A gripper hangs from a six-axis robot. Between the two goes a piece that stays on the wrist while the tool is taken off and put back.

All positions are about the wrist axis:

- Robot flange to ISO 9409-1-125-6-M10: rim 160 mm, six M10 threads on a 125 mm circle from 0°, one 10 mm hole at 90° for a dowel that is pressed into this piece.
- The wrist behind the flange may be 210 mm in diameter.
- The tool's neck plate is flat, with six M8 threads on a 226 mm circle from 0° and two 10 mm dowels on a 192 mm circle at 90° and 270°.
- Load: 1,000 N m of bending.
- Preload: about 25 kN for each M10 and 10 kN for each M8.
- The M8 must be reached with the wrist in place.
- Two a year.

The order of fitting settles the shape. The M10 go in from the tool's side before the tool is hung, so their heads must vanish into that face. The M8 go in from the robot's side, past the wrist.

The piece is a turned disc, 250 × 20 mm. A recess of 160 mm, 4 mm deep, centres it on the flange rim. That leaves 16 mm, and the M10 counterbores take 10.5 mm of it. Each head bears on about 106 mm², so 25 kN presses with 236 MPa. That is too near the yield of 6061-T6, and about half that of 7075-T6.

The M8 counterbores begin 105.5 mm from the axis, just outside the 105 mm wrist radius. Bending puts 2 × 1,000 / (6 × 0.113) = 3 kN on the worst M8, well below its preload.

One tool dowel has a round hole, the other a slot.

The part in CadQuery (millimetres):

```python
"""Robot adapter."""

import cadquery as cq

CLEAR = {3: 3.4, 4: 4.5, 5: 5.5, 6: 6.6, 8: 9, 10: 11}
SINK = {3: 6.5, 5: 10, 8: 15, 10: 18}  # counterbores
EDGE = 0.8  # chamfer round every plate
LEAD_IN = 0.4  # chamfer of reamed holes
PRESS, SLIP = -0.02, 0.02  # on the reamer: a dowel is pressed into one plate and slips into the other
SLOT_RUN, PIN_DEEP = 1.5, 9  # of the tool's two dowels the second stands in a slot, which takes up the error of their pitch
ADAPTER_D = 250
ADAPTER_T = 20
ADAPTER_BORE = 50
RECESS, RECESS_DEEP = 160, 4  # H7, for the rim of the robot's flange
ROBOT_PCD, ROBOT_DOWEL, ROBOT_SINK = 125, 10, 10.5
ADAPTER_PCD, ADAPTER_SINK, ADAPTER_PIN_PCD = 226, 9, 192  # the heads lie outside a wrist of 210

ROBOT_PIN = (0, ROBOT_PCD / 2)
ADAPTER_PINS = [(0, ADAPTER_PIN_PCD / 2), (0, -ADAPTER_PIN_PCD / 2)]


def lead_in(part, point, z):
    """Chamfers the mouth of a reamed hole or slot."""
    x, y = point
    near = ROBOT_DOWEL
    mouth = cq.selectors.BoxSelector((x - near, y - near, z - 1), (x + near, y + near, z + 1))
    return part.edges(mouth).chamfer(LEAD_IN)


rim, recess, hole, floor = ADAPTER_D / 2, RECESS / 2, ADAPTER_BORE / 2, ADAPTER_T - RECESS_DEEP
top = cq.Workplane("XY", origin=(0, 0, ADAPTER_T))
underside = cq.Workplane(cq.Plane(origin=(0, 0, 0), xDir=(1, 0, 0), normal=(0, 0, -1)))

adapter = (
    cq.Workplane("XZ")
    .polyline([(hole, 0), (rim, 0), (rim, ADAPTER_T), (recess, ADAPTER_T), (recess, floor), (hole, floor)])
    .close()
    .revolve(360, (0, 0, 0), (0, 1, 0))
)
adapter = (
    adapter.edges("%CIRCLE")
    .filter(lambda e: e.Center().z > floor + 1 or abs(e.radius() - recess) > 1)
    .chamfer(EDGE)
)

# screws
adapter = (
    adapter.copyWorkplane(top)
    .polarArray(ADAPTER_PCD / 2, 0, 360, 6)
    .cboreHole(CLEAR[8], SINK[8], ADAPTER_SINK)
    .copyWorkplane(underside)
    .polarArray(ROBOT_PCD / 2, 0, 360, 6)
    .cboreHole(CLEAR[10], SINK[10], ROBOT_SINK)
)

# dowels
adapter = (
    adapter.copyWorkplane(top)
    .pushPoints([ROBOT_PIN])
    .hole(ROBOT_DOWEL + PRESS)
    .copyWorkplane(top)
    .pushPoints(ADAPTER_PINS[:1])
    .hole(ROBOT_DOWEL + SLIP)
)

# a slot as wide as a reamed hole, which runs toward the other dowel
slot = (
    cq.Workplane("XY")
    .pushPoints(ADAPTER_PINS[1:])
    .slot2D(SLOT_RUN + ROBOT_DOWEL + SLIP, ROBOT_DOWEL + SLIP, 90)
    .extrude(PIN_DEEP)
)
adapter = adapter.cut(slot)

for point, z in [
    (ROBOT_PIN, 0),
    (ROBOT_PIN, floor),
    (ADAPTER_PINS[0], 0),
    (ADAPTER_PINS[0], ADAPTER_T),
    (ADAPTER_PINS[1], 0),
]:
    adapter = lead_in(adapter, point, z)

result = adapter
```
